A small tracked robot rolls on pairs of these wheels, each pair free on a fixed 4 mm steel pin 16 mm above the floor. Taking the track's middle as datum, the track is 40 mm wide and 4 mm thick outside its inner face. It has inner guide lugs 8 mm wide and 3 mm high on the centreline, which must run between the two wheels of a pair. The pin's supports stand 19.4 mm from the middle on each side. A larger wheel of 18.2 mm radius turns 31.4 mm above and 1 mm further outboard along the robot. Belt tension and weight load each wheel with up to 20 N at about 100 rpm, dry, in household dust. The robot uses eight, so 40,000 a year.

Dry running on a steel pin points to acetal, and 40,000 a year to a moulding that needs no machining. The pin's height less the track's thickness gives a 12 mm radius, which leaves 1.2 mm to the larger wheel's rim before play.

The rim starts 4.5 mm from the middle, so a pair leaves 9 mm for the 8 mm lugs, and it ends at 19 mm. The hub runs on inward almost to the middle. The two hubs of a pair then space each other, and the long bore keeps the wheel from rocking.

The bore is 4.2 mm at its outer end and widens inward by 0.6 degrees a side, for draft. The rim tapers too and is also larger at its inner end, so the wheel settles on the pin with its rim lying nearly flat on the track. Rim and web are 2 mm thick, and six 1.4 mm spokes join rim and hub without a thick section that would sink.

CAD program (CadQuery, mm):

```python
"""Road wheel."""

import cadquery as cq

RIB = 1.4
CORNER_R = 1  # inside, where two walls meet
DRAFT, BEARING_DRAFT, RIM_DRAFT = 0.75, 0.6, 1  # walls; moulded bores and journals that run; the wheels' rims
LEAD_IN = 0.4

ROAD_R = 12
LUG_L = 8
WHEEL_OUT = 19
WHEEL_IN = LUG_L / 2 + 0.5
HUB_D, HUB_BORE, SPOKES, WHEEL_WALL = 8, 4.2, 6, 2
ROAD_EDGE = 1  # a road wheel's outer edge


def rod(start, length, d, taper):
    """A round feature of diameter d at height start, that narrows by the taper along its length."""
    return cq.Workplane("XY").workplane(offset=start).circle(d / 2).extrude(length, taper=taper)


def hub_bore(end):
    """A wheel's running bore with its lead-ins. It widens toward the hub's inner end, as the rim does, so the rim lies flat on the track."""
    bore = rod(WHEEL_OUT, end - WHEEL_OUT, HUB_BORE, -BEARING_DRAFT)
    inner_mouth = rod(end, 2 * LEAD_IN, HUB_BORE + 3 * LEAD_IN, 40)
    outer_mouth = rod(WHEEL_OUT, -2 * LEAD_IN, HUB_BORE + 2 * LEAD_IN, 40)
    return bore.union(inner_mouth).union(outer_mouth)


def spokes(reach, root, tip):
    start = HUB_D / 2 - 0.8
    return (
        cq.Workplane("XY")
        .workplane(offset=root)
        .polarArray((start + reach) / 2, 180 / SPOKES, 360, SPOKES)
        .rect(reach - start, RIB)
        .extrude(tip - root, taper=DRAFT)
    )


hub_end = 0.05
web = WHEEL_OUT - WHEEL_WALL

wheel = rod(WHEEL_IN, WHEEL_OUT - WHEEL_IN, 2 * ROAD_R, RIM_DRAFT).faces(">Z").edges().fillet(ROAD_EDGE)
wheel = wheel.cut(rod(WHEEL_IN, web - WHEEL_IN, 2 * (ROAD_R - WHEEL_WALL), DRAFT))
wheel = wheel.union(rod(hub_end, web + 0.5 - hub_end, HUB_D, -DRAFT))
wheel = wheel.edges().filter(lambda e: abs(e.Center().z - web) < 0.01).fillet(CORNER_R)
wheel = wheel.union(spokes(ROAD_R - 1.5, web + 0.5, web - 6))
wheel = wheel.cut(hub_bore(hub_end))

result = wheel
```
